In a small flying toy the battery lies under the circuit board, and something has to hold it there quietly through 2 m falls. Datum: the middle of the board's underside, tail at +y.

- The battery is a soft pouch of 4.2 g. Its top is 17 mm wide in x and 15 mm long, centred at y = -2, with edges rounded by 1 mm.
- With the thickest pack, 1.95 mm is left between pouch and board. Packs vary, and some are up to 0.8 mm thinner.
- An air-pressure sensor hangs under the board at (0, 0.2). Keep a circle of 3.4 mm round it free, and let outside air reach it.
- Switch pins start at y = 5.9 and must stay clear.
- The battery is joined to the board before both go into the body, so it must hang on by itself.

A pouch must not be clamped hard, and its thickness varies, so I fill the gap with soft foam. At 3 mm free thickness it is squeezed by 35% under the thickest pack, and still by about 0.25 mm under one that is 0.8 mm thinner.

Adhesive on both faces lets the battery hang from the board during assembly. The pad is 16 x 14 mm: it covers the flat of the pouch and ends on the rounded edges, at y = 5, short of the switch pins.

A 3.6 mm hole, 2.2 mm off the pad's middle, leaves the sensor free. Board and pouch close that hole at both ends, so the foam is open-celled and air reaches the sensor through its sides.

The pad is flat with one hole, so a steel-rule die cuts hole and outline from strip in one stroke. The corners are rounded by 1 mm.

The model, in FreeCAD:

```python
"""Foam pad, at its free thickness.

The origin is the middle of the face that sticks to the battery, at y = -2 from the board's middle; z points to the board.
"""

import FreeCAD as App
import Part
from FreeCAD import Vector

CELL_HEAD_L = 4
FOAM_W, FOAM_L, FOAM_T, FOAM_CORNER_R = 16, 14, 3, 1
FOAM_Y = -CELL_HEAD_L / 2
FOAM_HOLE_D, BAROMETER_AT = 3.6, (0, 0.2)  # the barometer lies in the foam's hole

pad = Part.makeBox(FOAM_W, FOAM_L, FOAM_T, Vector(-FOAM_W / 2, -FOAM_L / 2, 0))
corners = [e for e in pad.Edges if e.BoundBox.ZLength > FOAM_T / 2]
pad = pad.makeFillet(FOAM_CORNER_R, corners)
hole = Part.makeCylinder(FOAM_HOLE_D / 2, FOAM_T + 2, Vector(BAROMETER_AT[0], BAROMETER_AT[1] - FOAM_Y, -1))
pad = pad.cut(hole)

result = pad
Part.show(result)
```
